An observer in a laboratory looks at a small red light, and this part is the plain background round it, at least 100 mm each way. It mounts on a flat head with four M4 threads on a 46 mm square. In the centre, a 5 mm LED stands 3.2 mm proud of the head's face and must not stick out in front. A load of 20 N may be hung on the part. Nothing should catch on its front. The yearly need is ten.

A background is a flat sheet with a hole for the lamp. It is laser-cut from 5052, tumbled to take off the burrs, and anodised.

The thickness comes from the LED: at 4 mm, the tip ends 0.8 mm behind the front. The lamp's hole is 5.5 mm, and a countersink opens it to 10 mm at the front so that the light can also be seen from the side.

Four countersunk M4 screws keep the front flush. Their cones are 2.25 mm deep, so more than 1.7 mm of straight hole remains under each.

At 110 x 115 mm, the plate overhangs the screws by up to 34.5 mm. With 20 N at that edge it sees only about 3 MPa, with the screw holes taken off its section. The corners are rounded to 2 mm.

The model, in FreeCAD:

```python
"""Target plate."""

import FreeCAD as App
import Part
from FreeCAD import Vector

CLEAR = {3: 3.4, 4: 4.5, 5: 5.5, 6: 6.6, 8: 9}
CONE_HEAD = {4: 9, 6: 13.4}


def grid(xs, ys, z):
    return [Vector(x, y, z) for y in ys for x in xs]


def pair(apart, middle=0):
    return middle - apart / 2, middle + apart / 2


HEAD_PITCH = 46
TARGET = (110, 115, 4)
LED_D = 5


def turned(outline):
    """The solid that an outline of (radius, z) sweeps about z."""
    points = [Vector(radius, 0, z) for radius, z in outline]
    face = Part.Face(Part.makePolygon(points + points[:1]))
    return face.revolve(Vector(0, 0, 0), Vector(0, 0, 1), 360)


def countersunk(d, points, depth, cone):
    """Cutters for like countersunk holes that go down from the given points."""
    r = d / 2
    cutter = turned([(0, 0), (0, -depth), (r, -depth), (r, r - cone / 2), (cone / 2, 0)])
    return [cutter.translated(point) for point in points]


t = TARGET[2]
r = 2

plate = Part.makeBox(*TARGET, Vector(-TARGET[0] / 2, -TARGET[1] / 2, 0))
corners = [e for e in plate.Edges if e.BoundBox.ZLength > t / 2]
plate = plate.makeFillet(r, corners)

holes = countersunk(CLEAR[4], grid(pair(HEAD_PITCH), pair(HEAD_PITCH), t), t, cone=CONE_HEAD[4])
holes += countersunk(LED_D + 0.5, [Vector(0, 0, t)], t, cone=10)

result = plate.cut(holes)
Part.show(result)
```
